The column of a delivery robot has two slotted aluminium uprights whose slots are 160 mm apart. Without something between them they would lean sideways like a ladder without rungs. Three identical parts join their front faces, so 3,000 are needed a year.

- Uprights: 20 mm wide, with a slot for M5 nuts up the middle of each front face. Other brackets slide over their outer faces, 180 mm apart, and must pass.
- Levels: 255 mm above the uprights' feet, then 180 and 155 mm higher.
- Load: a hand pushes the head sideways with 100 N.
- A cable bundle 11 mm thick runs up midway between the uprights and must be held at each level.
- At the top level a circuit board stands in front on four M3 spacers, on 122 x 50 mm centred on the part.

To stop leaning, each end must resist turning, so one screw per upright won't do. I use a flat plate, 176 x 70 mm, with two M5 screws at each end, 44 mm apart.

The push puts 50 N into each upright. At the lowest tie, half the spans above and below add up to 217 mm, so its ends take about 11 N m. That is 250 N sideways at each screw, which the clamped joint holds by friction. In the plate it makes only about 7 MPa across the screw holes, so 2.5 mm S235 is ample, laser-cut without bends and zinc plated.

Two slots either side of the centre leave a 12 mm bridge for a cable tie. All three plates have the four 3.4 mm holes for the board's spacers, though only the top one uses them. One part number is worth more than eight saved holes. The ends stop 2 mm short of the uprights' outer faces.

CAD program (CadQuery, mm):

```python
"""Cross tie."""

import cadquery as cq

SIDES = (-1, 1)
CLEAR = {3: 3.4, 4: 4.5, 5: 5.5, 6: 6.6, 8: 9}  # ISO 273 clearance holes
UPRIGHT_X = 80
TIE_T = 2.5
TIE_SIZE = (176, 70)
TIE_BOLTS = (2 * UPRIGHT_X, 44)
FACE_BOARD = (132, 76, 122, 50)


def grid(dx, dy, x=0, y=0):
    return [(x + i * dx / 2, y + j * dy / 2) for j in SIDES for i in SIDES]


# bridge for a cable tie
bridge = (
    cq.Workplane("XY")
    .rarray(16, 1, 2, 1)
    .rect(4, 10)
    .extrude(TIE_T)
    .edges("|Z")
    .fillet(1.5)
)

tie = (
    cq.Workplane("XY")
    .box(*TIE_SIZE, TIE_T, centered=(True, True, False))
    .edges("|Z")
    .fillet(4)
    .cut(bridge)
    .faces(">Z")
    .workplane(origin=(0, 0, TIE_T))
    .pushPoints(grid(*TIE_BOLTS))
    .hole(CLEAR[5])
    .pushPoints(grid(*FACE_BOARD[2:]))
    .hole(CLEAR[3])
)

result = tie
```
